In an outrunner motor, 14 arc magnets are bonded inside a rotating ring that closes their magnetic circuit. The ring is pressed onto an aluminium bell's spigot, 44.68 mm across and 3 mm long, up to a shoulder 48 mm across; below that shoulder the magnets lie from 3 to 17 mm, 44.54 mm across their backs, and a fixed plate lies at 27.5 mm. Each magnet spans 18.5 degrees and puts 1.04 T into the gap at 21.3 mm radius, the rotor can reach 13,400 rpm unloaded on a full pack, it flies outdoors, and we make 2,000 motors a year.

Half of each magnet's flux turns sideways through the ring, so the steel must be thick enough not to saturate. Half a magnet is 3.4 mm wide and 14 mm high at the gap. With a 1.7 mm wall and 18.5 mm of height, the ring sees 1.04 × 3.4 × 14 / (1.7 × 18.5) = 1.6 T, which S355 carries. If the ring were only as high as the magnets, it would see 2.1 T.

The height is made up of 3 mm on the spigot, 14 mm of magnets and 1.5 mm beyond them. The bore is 44.6 mm, for a 0.08 mm press fit, and the outside comes flush with the bell at 48 mm.

Bore and outside are turned in one chucking from steel tube, so they run true to each other. The edges are broken by 0.2 mm, and paint keeps rust off the outside and the lower end. The bore is masked: even 0.03 mm of paint there would fill the whole gap left for the magnets' glue and raise the press fit to 0.14 mm. Once the magnets are in, a thin coat of their glue seals the bare steel between and below them.

CAD program (CadQuery, mm):

```python
"""Flux ring."""

import cadquery as cq

BELL_D = 48
RING_H = 18.5
RING_WALL = 1.7  # carries half a pole's flux below the steel's knee
RING_BORE = BELL_D - 2 * RING_WALL
LEAD_IN = 0.3


def sleeve(bore, outside, length, edge=LEAD_IN):
    """A bush on z = 0 with all four edges broken."""
    return (
        cq.Workplane("XY")
        .circle(outside / 2)
        .circle(bore / 2)
        .extrude(length)
        .faces("<Z or >Z")
        .edges()
        .chamfer(edge)
    )


result = sleeve(RING_BORE, BELL_D, RING_H, 0.2)
```
